Two bars side by side connect a cylinder-driven rocker to the bracket of a rock tool, and so tilt the tool. Each has a pivot at either end, 350 mm apart, for a 50 mm pin in a hardened bush of 62 mm outside diameter and 60 mm length. The bars stand 78 mm apart and are joined by a cross plate and a tube of 80 mm diameter round one pivot. With the cylinder at relief pressure the pair is pressed with about 265 kN along its length, or pulled with about 200 as the tool reverses. Breaker shocks pass through it. Production is 80 bars a year.

Half of 265 kN is 133 kN for each bar. The bush needs its full 60 mm, or pressure on the pin rises above 50 MPa or so, so I make the whole bar from 60 mm plate instead of welding bosses on to a thin one. That also removes welds from the line of force.

The ends have a radius of 48 mm. Beside the 62 mm seat that leaves 17 mm each side, 2,040 mm² in all, and 49 MPa when the bar is pulled with 100 kN. Between the pivots the sides curve in to 72 mm, where stress is about half that. The curves are wide, so no notch starts a crack.

S355 suits the welded cross plate and tube. At this thickness the outline is flame-cut. The two seats are drilled and circled first, and bored to size only after welding, so that they stay parallel across the pair.

CAD program (OpenSCAD, mm):

```openscad
// Link bar.

$fn = 96;

TOOL_LINK = 350;
EYE_W = 60;
BUSH = 62;  // seat
eps = 0.1;

function polar(r, angle, about = [0, 0]) =
    [about[0] + r * cos(angle), about[1] + r * sin(angle)];

function heading(a, b) = atan2(b[1] - a[1], b[0] - a[0]);

function normal(a, b) =
    heading(a, b) - acos((a[2] - b[2]) / norm([b[0] - a[0], b[1] - a[1]]));

// A face, anticlockwise round circles [x, y, r]; a negative r is a hollow.
module outline(marks) {
    n = len(marks);
    steps = $fn / 2;
    normals = [for (k = [0:n - 1]) normal(marks[k], marks[(k + 1) % n])];

    polygon([
        for (k = [0:n - 1])
            let (
                a = marks[k],
                start = normals[(k + n - 1) % n],
                turn = ((normals[k] - start) % 360 + 360) % 360,
                sweep = a[2] < 0 ? turn - 360 : turn
            )
            for (i = [0:steps]) polar(a[2], start + sweep * i / steps, a)
    ]);
}

difference() {
    linear_extrude(EYE_W)
        outline([
            [0, 0, 48],
            [TOOL_LINK / 2, -636, -600],
            [TOOL_LINK, 0, 48],
            [TOOL_LINK / 2, 636, -600]
        ]);
    for (x = [0, TOOL_LINK])
        translate([x, 0, -eps])
            cylinder(h = EYE_W + 2 * eps, r = BUSH / 2);
}
```
